We need the deck that carries the turning half of a desktop robot arm. Datum: the vertical turning axis, x forward.

- Below: eight M3 posts on radius 73, the first at 22.5°; four M3 board posts on a 53 mm square.
- Above: six M3 bearing posts on radius 63, the first at 0°. They must be able to shift 0.6 mm each way before tightening.
- The drive servo sits on top. Its cover, 23.2 mm wide from x = −32.4 to 12, reaches 3.25 mm below its mounting face. M2.5 screws: x = 4 and −30, y = ±15.
- Two motor leads with 8.6 × 3.6 mm plugs pass near x = −15, y = 41.

The arm tilts the deck with up to 2.1 N m, and the servo reacts 2.5 N m at stall. Dry indoor use; 500 a year.

This is a flat part with many holes and small loads, so I laser-cut it from 4 mm black ABS. The tilting moment puts at most 2 × 2.1 / (6 × 0.063) = 11 N on a bearing post, and each of these stands within 29 mm of a lower post.

The outline is an octagon 143 mm across flats, with a corner at each lower post. That leaves 2.4 mm of material outside the post holes.

A window of 44.8 × 23.6 mm takes the servo's cover with 0.2 mm all round, so the window locates the servo before its screws go in. The bearing posts get 4.2 mm holes for M3 screws, which gives the 0.6 mm of float.

The leads pass through a 15 × 9 mm window at x = −14.5, y = 41, large enough for a plug. A matching window lies on the other side. There are also four 2.9 mm holes on a 63 mm square.

The part in build123d (millimetres):

```python
"""Middle plate."""

import math
from types import SimpleNamespace as Sizes
from build123d import *

PLATE = 4
CLEAR = {2: 2.4, 2.5: 2.9, 3: 3.4}  # clearance holes, ISO 273 medium
WINDOW_GAP = 0.2  # round a servo's cover where it passes through a plate
MEDIUM = Sizes(nose=12, tail=38.6, half=17.8, body=11.6, body_end=32.4, corner=5.5, tab=14.5, cover=17.75, face=21,  # Dynamixel MX-28
               side=15, side_holes=(4, -13, -30), end=35.8, end_holes=8.5, bay=10,
               horn=22, circle=16, thread=2, screw=4, boss=8, centre=2.5, spline=6, teeth=24)
TIER_AF = 143
PLATE_CORNER = 2
LOWER_POST_R = 73
LEAD_WINDOW, LEAD_WINDOW_AT, SPARE_SQUARE = (15, 9), (-14.5, -41), 63
FAR_WINDOW_AT = (LEAD_WINDOW_AT[0], -LEAD_WINDOW_AT[1])  # passes both leads of the controller
POST_HOLE = 4.2  # the ring bearing's posts float 0.6 each way in the middle plate, and are screwed tight last
RING_OUTER_R = 63
BOARD_HOLES = 53


def polar(radius, angle):
    return radius * math.cos(math.radians(angle)), radius * math.sin(math.radians(angle))


def circle_of(radius, count, start=0):
    return [polar(radius, start + k * 360 / count) for k in range(count)]


def corners(width, height):
    return [(x * width / 2, y * height / 2) for x in (-1, 1) for y in (-1, 1)]


def tab_holes(s, sides=None, ends=True):
    """Screw holes in the tabs of a large or medium servo."""
    along = s.side_holes if sides is None else [s.side_holes[k] for k in sides]
    return [(x, y * s.side) for x in along for y in (-1, 1)] + [(-s.end, y * s.end_holes) for y in (-1, 1) if ends]


LOWER_POSTS = circle_of(LOWER_POST_R, 8, 22.5)
OUTER_RING_HOLES = circle_of(RING_OUTER_R, 6)
BASE_SERVO_HOLES = tab_holes(MEDIUM, (0, 2), ends=False)


def octagon(across_flats, turn=22.5):
    with BuildSketch() as outline:
        RegularPolygon(across_flats / 2, 8, major_radius=False, rotation=turn)
        fillet(outline.vertices(), PLATE_CORNER)
    return outline.sketch


s = MEDIUM
with BuildPart() as plate:
    extrude(octagon(TIER_AF), PLATE)
    with BuildSketch():
        with Locations(((s.nose - s.body_end) / 2, 0)):
            RectangleRounded(s.nose + s.body_end + 2 * WINDOW_GAP, 2 * (s.body + WINDOW_GAP), 1)  # locates the base servo
        with Locations(LEAD_WINDOW_AT, FAR_WINDOW_AT):
            Rectangle(*LEAD_WINDOW)
    extrude(amount=PLATE, mode=Mode.SUBTRACT)
    with Locations(LOWER_POSTS + corners(BOARD_HOLES, BOARD_HOLES)):
        Hole(CLEAR[3] / 2)
    with Locations(OUTER_RING_HOLES):
        Hole(POST_HOLE / 2)
    with Locations(BASE_SERVO_HOLES + corners(SPARE_SQUARE, SPARE_SQUARE)):
        Hole(CLEAR[2.5] / 2)

result = plate.part
```
